A spring stirrup has to swivel up to 45° each way on the end of a robot's rod, many times a minute, with no grease and under frequent washing. Design the bearing piece on which each of its legs turns.

The rod end has a flat seat of Ø9 with an M4 thread. The leg is stainless sheet, 1.5 mm thick, with a Ø8.3 hole; it stands between 3.2 and 4.7 mm above the seat and must not slip off outward. An M4 button-head screw, with a head of Ø7.6, holds the piece down. The spring loads each leg with 33 N, and with 48 N while the rods are being snapped on. A year's cells take 240.

Without grease and in wash water, acetal on stainless runs quietly and does not rust. The pressure is low: 33 N on 8 × 1.5 mm is 2.8 MPa, and 4 MPa while the rods are being fitted.

I turn it from rod, since 240 a year would never repay a mould. The shank is Ø8, which gives the leg 0.3 mm of play in its hole. It is 5 mm long, so it reaches 0.3 mm past the leg's outer face, and the leg stays free when the screw is tight. A collar of Ø11 and 2.5 mm then keeps the leg from slipping off, and the screw's head bears fully on it. The bore of 4.2 mm clears the M4 screw. Small chamfers at both ends take off the burr and help the shank into the leg's hole.

The part in FreeCAD (millimetres):

```python
"""Roller."""

import FreeCAD as App
import Part
from FreeCAD import Vector

ROLLER_D = 8
ROLLER_L = 5
ROLLER_HEAD = 2.5


def half_section(points):
    """A lathe section from (radius, z) points."""
    corners = [Vector(r, 0, z) for r, z in points]
    return Part.Face(Part.makePolygon(corners + corners[:1]))


def turned(points):
    return half_section(points).revolve(Vector(0, 0, 0), Vector(0, 0, 1), 360)


ROLLER = [
    (2.1, 0),
    (ROLLER_D / 2 - 0.3, 0),
    (ROLLER_D / 2, 0.3),
    (ROLLER_D / 2, ROLLER_L),
    (5.5, ROLLER_L),
    (5.5, ROLLER_L + ROLLER_HEAD - 0.5),
    (5, ROLLER_L + ROLLER_HEAD),
    (2.1, ROLLER_L + ROLLER_HEAD),
]


def make_roller():
    return turned(ROLLER)


result = make_roller()
Part.show(result)
```
